- Job: the vessel of a separatory funnel. Two liquids settle in it, and the lower one runs out at the bottom with as small a boundary as possible.
- Datum: centre of the top opening, on the vertical axis.
- Neck: its round foot, 33 mm across and 2 mm thick, is joined into that opening.
- Valve: its inlet tube, 15 mm outside and 11 mm inside, is joined 215.2 mm below the datum and 8.8 mm to one side, pointing 45 degrees down and outward.
- Support: rests in open-fronted rings, 60 to 85 mm inside, with a 25 mm gap.
- Holds 500 mL plus at least 100 mL of free room; at most 110 mm across.
- Loads: 7 N of liquid, 0.3 bar briefly, and 10 N sideways on the valve, 62 mm beyond its joint.
- Sees solvents and acids, and a 121 °C autoclave. The contents must be visible.
- 5,000 a year.

The contents must be seen and the solvents resisted, so this is borosilicate glass 3.3. At 5,000 a year a blowing mould is worth having. The bulb is blown with a straight tail, which is then bent in the flame.

A 32 degree cone narrows the boundary slowly down to an 18.5 mm foot, which passes the ring's gap. Both ring sizes bear on its straight part. A belly of 99 mm gives about 674 mL. The shoulder curves in at a 43 mm radius to the 33 mm opening.

The wall is 2 mm, to match the neck's foot and the valve's tube. Pressure stresses it by only 0.03 × 47.5 / 2 = 0.7 MPa.

The valve's 8.8 mm offset and 45 degrees settle the bend's radius: 8.8 / (1 − cos 45°) = 30 mm. The tail tapers to 15 mm round it. The 10 N side push gives about 2.9 MPa there, the highest stress in the piece.

The part in CadQuery (millimetres):

```python
"""Bulb; z = 0 where the cone runs into the elbow, 194 mm below the centre of the top opening."""

from math import cos, radians, sin, tan
import cadquery as cq

WALL = 2
BULB_D, BULB_H = 99, 194
CONE_ANGLE, BELLY_R = 16, 75
SHOULDER_ANGLE, SHOULDER_R = 15, 43
VALVE_ANGLE, ELBOW_R, ELBOW_D = 45, 30, 15
ELBOW_DS = (18.5, 16.5, 15.5, ELBOW_D, ELBOW_D)  # at even steps round the bend
FOOT_D = 33


def slope(degrees):
    return tan(radians(degrees))


def pear(inset=0):
    belly = (BULB_D - ELBOW_DS[0]) / 2 / slope(CONE_ANGLE)
    crown = BULB_H - (BULB_D - FOOT_D) / 2 * slope(SHOULDER_ANGLE)
    return [
        (ELBOW_DS[0] / 2 - inset, 0),
        (BULB_D / 2 - inset, belly + inset * slope(CONE_ANGLE / 2), BELLY_R - inset),
        (BULB_D / 2 - inset, crown - inset * slope(45 - SHOULDER_ANGLE / 2), SHOULDER_R - inset),
        (FOOT_D / 2, BULB_H - inset),
    ]


BULB_ROOM = [*pear(WALL), (FOOT_D / 2, BULB_H + 1)]


def elbow_plane(share):
    """The plane across the elbow, that share of the way round it."""
    a = radians(VALVE_ANGLE * share)
    return cq.Plane(
        origin=(ELBOW_R * (1 - cos(a)), 0, -ELBOW_R * sin(a)),
        xDir=(cos(a), 0, sin(a)),
        normal=(sin(a), 0, -cos(a)),
    )


def section(profile):
    """The sketch between a profile and the z axis."""
    ends = [(0, profile[-1][1]), (0, profile[0][1])]
    corners = [p[:2] for p in profile] + ends
    sketch = cq.Sketch().polygon([*corners, corners[0]])
    for x, z, *radius in profile:
        if radius:
            corner = cq.selectors.NearestToPointSelector((x, z, 0))
            sketch = sketch.vertices(corner).fillet(radius[0]).reset()
    return sketch


def turned(profile):
    return cq.Workplane("XZ").placeSketch(section(profile)).revolve(360, (0, 0, 0), (0, 1, 0))


def elbow(inset=0):
    rings = [
        cq.Workplane(elbow_plane(step / (len(ELBOW_DS) - 1))).circle(d / 2 - inset).val()
        for step, d in enumerate(ELBOW_DS)
    ]
    return cq.Workplane(obj=cq.Solid.makeLoft(rings))


result = (
    turned(pear())
    .cut(turned(BULB_ROOM))
    .union(elbow())
    .cut(elbow(WALL))
)
```
